- Holds a jack screw that pushes a shear's blade beam forward against its springs while the rear guide rollers are fitted or changed. Otherwise idle.
- Datums: the side plate's inner face, to which the lug is fixed, and the cut line. The screw's axis runs front to back, 50 mm inboard of that face.
- The screw is M16 × 200 with a lock nut behind the lug. The beam's rear face is 193 mm behind the cut line. The screw's tip must reach 189 mm, and park at 215.
- Push: about 12 kN.
- Keep clear of a 60 mm sleeve that stands 120 mm inward from the right side plate, its axis 50 mm above the screw and 265 mm behind the cut line.
- One at each side, left and right: 120 a year.

A short block of S235 flat bar does this job: sawn to 75 mm, tapped in a jig and welded to the side plate. No face needs machining.

The section is 40 mm along the screw and 50 mm high. With 12 kN acting 50 mm from the side plate, bending at the root is 12,000 × 50/(50 × 40²/6) = 45 MPa, easy for mild steel. The M16 thread runs through the full 40 mm, two and a half diameters, so it stands up to repeated use under load.

The bar reaches 25 mm past the screw's axis, which leaves 17 mm of metal beside the thread. The block is symmetrical above and below the screw, so one piece turned over fits either side plate.

CAD program (OpenSCAD, mm):

```openscad
// Jack lug. The screw's axis is y, and the side plate lies toward +x.
// y = 0 is the lug's front face, 305 mm behind the cut line; +y is to the rear.

$fn = 96;

OUTER = 1500;
SIDE_T = 50;
INNER = OUTER - SIDE_T;
JACK_X = 1400;
JACK_LUG = [75, 40, 50];
THREAD = 16;
eps = 0.1;

length = JACK_LUG[0];
thickness = JACK_LUG[1];
height = JACK_LUG[2];

// Tapped through hole along y, plain at the thread's diameter.
module tap(size, depth) {
    translate([0, -eps, 0])
        rotate([-90, 0, 0])
            cylinder(d = size, h = depth + 2 * eps);
}

module lug() {
    difference() {
        translate([INNER - JACK_X - length, 0, -height / 2])
            cube(JACK_LUG);
        tap(THREAD, thickness);
    }
}

lug();
```
